- One of a pair that anchors the foot of a boom-lifting hydraulic cylinder to the chassis of a glass lifter.
- Datum: the axis of the cylinder's 30 mm foot pin, which is horizontal.
- A steel base plate lies 34 mm below the axis. It is 136 mm long, centred under the pin, and 132 mm wide across the pair.
- The cylinder's eye is 60 mm wide and 60 mm across. Its barrel is 77 mm across and starts 38 mm from the axis, so it overhangs both lugs. The pair stands 62 mm apart.
- On one lug's outer face a 10 x 24 mm steel block is welded, to stop the pin turning. Its middle is 21.5 mm from the axis, horizontally, with the 24 mm upright.
- Load on the pair: 56 kN pushing down and 39 kN pulling up, 3 to 11 degrees off vertical.
- Site use, in rain.
- 300 a year.

Each lug takes half the cylinder's force: 28 kN down and 19.5 kN up. I cut it from 25 mm S355 plate by laser and weld it to the base. The push then goes straight down into the base, and the hole bears 28,000 / (30 x 25) = 37 MPa.

The top is rounded at 36 mm about the pin, which keeps it 2 mm clear of the barrel at every angle. That leaves 21 mm of metal over the hole, which the upward pull loads to about 19 MPa. It also gives the locking block a full seat, with some 7 mm left at its corners for the weld. From there the sides run out straight to a foot 124 mm long, which spreads the weld and leaves 6 mm of base at each end for the bead.

The two holes must share one axis, and welding pulls them out of line. So they are reamed together after the pair is on its base, while that is still small enough to handle on the bench. The laser cuts them at 28 mm, which leaves metal to bore them in line before the reamer; the model shows the finished 30 mm.

The model, in OpenSCAD:

```openscad
// Lift lug, drawn lying flat: the foot pin's axis is Z, and Y points up from the base.

$fn = 96;

PIN_D = 30;
CLEARANCE = 150;
FLOOR_T = 50;
FLOOR_TOP = CLEARANCE + FLOOR_T;
LIFT_FOOT = [790, 242];
LIFT_LUG_T = 25;
LIFT_BASE = [136, 132, 8];

high = LIFT_FOOT[1] - FLOOR_TOP - LIFT_BASE[2];
half_foot = 62;
eye_r = 36;
eps = 0.1;

module outline() {
    // The eye reaches below the base line, which cuts it off flat.
    intersection() {
        hull() {
            circle(eye_r);
            polygon([[-half_foot, -high], [half_foot, -high], [0, 0]]);
        }
        translate([-half_foot - 1, -high])
            square([2 * half_foot + 2, high + eye_r + 1]);
    }
}

// Right through, along z.
module hole(d, thick) {
    translate([0, 0, -eps])
        cylinder(d = d, h = thick + 2 * eps);
}

difference() {
    linear_extrude(LIFT_LUG_T)
        outline();
    hole(PIN_D, LIFT_LUG_T);
}
```
